This is the main structural plate of a small quadcopter, 400 a year, and it joins four motors at (±27.7, ±38.6) mm from its centre, x running aft, each with M2 threads 2 mm deep on a 9 mm circle and a shaft end, with a 3 mm clip, that reaches 0.9 mm below the motor's foot. It also takes M2 screws for standoffs at (-36.4, ±9.6) and (29.2, ±7.1), M2 screws for a circuit board 18.0 to 18.7 mm out along both axes, and the 4.6 by 1.5 mm tabs of two camera plates at (-28.6, ±9). A hard landing puts 60 N upward as far as 11.5 mm beyond one motor axis and must leave no bend, a worse crash may bend it but not snap it, mass matters, and the workshop can't rout carbon or glass sheet.

The landing decides the material. With arms 6.4 mm wide and 2.5 mm thick, 60 N at the far point gives about 325 MPa near the arm root. Aluminium 6061-T6 would yield there. 7075-T6 holds to about 503 MPa, and then bends.

The plate is flat, so it is routed from sheet in one set-up and anodised. The arms run into the body through radii of 2 to 5 mm and widen at their ends round the motor screws. A 4 mm hole under each motor clears the shaft clip.

The board's holes are slots with 0.7 mm of travel, which covers the given range. Four more M2 holes offer a 20 mm square pattern. The tab slots are 5.4 by 1.7 mm, with play for a hand fit. A 21 mm window in the middle saves 2.4 g, and two smaller ones lighten nose and tail. The upper edges of outline and windows are broken by 0.25 mm.

The model, in CadQuery:

```python
"""Bottom plate."""

import math
import cadquery as cq

BOTTOM_T = 2.5
EDGE_BREAK = 0.25
MOTOR_X, MOTOR_Y = 27.7, 38.6
FRONT_ARM_ANGLE, REAR_ARM_ANGLE = 118, 58
ARM_W = 6.4
FRONT_POST, REAR_POST = (-36.4, 9.6), (29.2, 7.1)
M2_CLEAR = 2.2
MOTOR_PCD, MOTOR_RELIEF = 9, 4  # M2 on a circle of 9, the usual face of 11xx and 12xx motors
TIP_HOLE_AT, TIP_HOLE_D = 7.3, 3
NOSE_HOLE, TAIL_HOLE = (-29.5, 11), (26.2, 9.2)  # x, diameter
MIDDLE_HOLE_D = 21
STACK_PITCH, WIDE_STACK_PITCH = 25.5, 26.5  # whoop board patterns, turned 45 degrees
SMALL_STACK_PITCH = 20  # 20 x 20 stack pattern
STACK_R = STACK_PITCH / math.sqrt(2)
SIDE_Y = 9
TAB_X = -28.6
SLOT_L, SLOT_W, SLOT_R = 5.4, 1.7, 0.55
ARM_END = [(-7, ARM_W / 2, 2), (-4.2, 7, 2.4), (0.3, 4.5, 3), (4.6, 6.8, 2.2), (10.2, 2.2, 3.5)]  # along and across the arm
NOSE_EDGE = [(-37.7, 0, 9), (-35.9, 5.3, 2.5), (-39, 7.9, 2), (-39, 12.2, 2.5)]
NOSE_SIDE_Y, VALLEY_Y, WAIST_Y = 12.3, 14, 8.8
EAR_EDGE = [(-4.4, VALLEY_Y, 2), (-2.4, 21, 2.4), (2.4, 21, 2.4), (4.4, VALLEY_Y, 2)]
TAIL_EDGE = [(23, WAIST_Y, 6), (27, 9.8, 6), (32, 9.8, 2.6), (32, 4, 4), (33.1, 0, 8)]


def turned(x, y, angle):
    c, s = math.cos(math.radians(angle)), math.sin(math.radians(angle))
    return x * c - y * s, x * s + y * c


def both_sides(half):
    """The corners of a half outline, followed by their mirror images."""
    return half + [(x, -y, r) for x, y, r in reversed(half) if y]


def rounded(corners):
    """A closed polygon whose corners each have their own radius."""
    arcs = []
    for before, (x, y, r), after in zip(corners[-1:] + corners, corners, corners[1:] + corners[:1]):
        corner = cq.Vector(x, y)
        back, on = ((cq.Vector(*p[:2]) - corner).normalized() for p in (before, after))
        half = back.getAngle(on) / 2
        reach, crown = r / math.tan(half), r / math.sin(half) - r
        points = (corner + back * reach, corner + (back + on).normalized() * crown, corner + on * reach)
        arcs.append([(p.x, p.y) for p in points])
    start, middle, end = arcs[0]
    outline = cq.Workplane("XY").moveTo(*start).threePointArc(middle, end)
    for start, middle, end in arcs[1:]:
        outline = outline.lineTo(*start).threePointArc(middle, end)
    return outline.close()


def arm_edge(side):
    """Corners of the right front (-1) or right rear (1) arm, from its front edge round to its rear edge."""
    angle = REAR_ARM_ANGLE if side > 0 else FRONT_ARM_ANGLE
    place = lambda u, v: tuple(a + b for a, b in zip((side * MOTOR_X, MOTOR_Y), turned(u, v, angle)))
    root = lambda v, y: (place(0, v)[0] - (place(0, v)[1] - y) / math.tan(math.radians(angle)), y)
    front, rear = ((VALLEY_Y, 2), (WAIST_Y, 5)) if side > 0 else ((NOSE_SIDE_Y, 3), (VALLEY_Y, 2))
    return [(*root(ARM_W / 2, front[0]), front[1]), *((*place(u, v), r) for u, v, r in both_sides(ARM_END)), (*root(-ARM_W / 2, rear[0]), rear[1])]


ROTORS = {
    "front left": (-MOTOR_X, -MOTOR_Y, -FRONT_ARM_ANGLE),
    "rear left": (MOTOR_X, -MOTOR_Y, -REAR_ARM_ANGLE),
    "rear right": (MOTOR_X, MOTOR_Y, REAR_ARM_ANGLE),
    "front right": (-MOTOR_X, MOTOR_Y, FRONT_ARM_ANGLE)}
ARMS = [cq.Location((x, y, 0), (0, 0, 1), heading) for x, y, heading in ROTORS.values()]
POSTS = [(x, side * y) for x, y in (FRONT_POST, REAR_POST) for side in (-1, 1)]
MOTOR_HOLES = [turned(MOTOR_PCD / 2, 0, 45 + 90 * k) for k in range(4)]
TAB_SLOTS = [(TAB_X, side * SIDE_Y) for side in (-1, 1)]

outline = rounded(both_sides(NOSE_EDGE + arm_edge(-1) + EAR_EDGE + arm_edge(1) + TAIL_EDGE))
for x, d in (NOSE_HOLE, TAIL_HOLE, (0, MIDDLE_HOLE_D)):
    outline = outline.moveTo(x, 0).circle(d / 2)
plate = outline.extrude(BOTTOM_T).faces(">Z").edges().chamfer(EDGE_BREAK)

tab_slots = (
    cq.Workplane("XY")
    .pushPoints(TAB_SLOTS)
    .rect(SLOT_L, SLOT_W)
    .extrude(BOTTOM_T)
    .edges("|Z")
    .fillet(SLOT_R)
)
travel = (WIDE_STACK_PITCH - STACK_PITCH) / math.sqrt(2)
stack_slots = (
    cq.Workplane("XY")
    .polarArray(STACK_R + travel / 2, 0, 360, 4)
    .slot2D(travel + M2_CLEAR, M2_CLEAR)
    .extrude(BOTTOM_T)
)
m2_holes = (
    cq.Workplane("XY")
    .pushPoints(POSTS)
    .circle(M2_CLEAR / 2)
    .extrude(BOTTOM_T)
    .rarray(SMALL_STACK_PITCH, SMALL_STACK_PITCH, 2, 2)
    .circle(M2_CLEAR / 2)
    .extrude(BOTTOM_T)
)
motor_holes = (
    cq.Workplane("XY")
    .pushPoints(ARMS)
    .circle(MOTOR_RELIEF / 2)
    .extrude(BOTTOM_T)
    .pushPoints([arm * cq.Location((x, y, 0)) for arm in ARMS for x, y in MOTOR_HOLES])
    .circle(M2_CLEAR / 2)
    .extrude(BOTTOM_T)
    .pushPoints([arm * cq.Location((TIP_HOLE_AT, 0, 0)) for arm in ARMS])
    .circle(TIP_HOLE_D / 2)
    .extrude(BOTTOM_T)
)

result = plate.cut(tab_slots).cut(stack_slots).cut(m2_holes).cut(motor_holes)
```
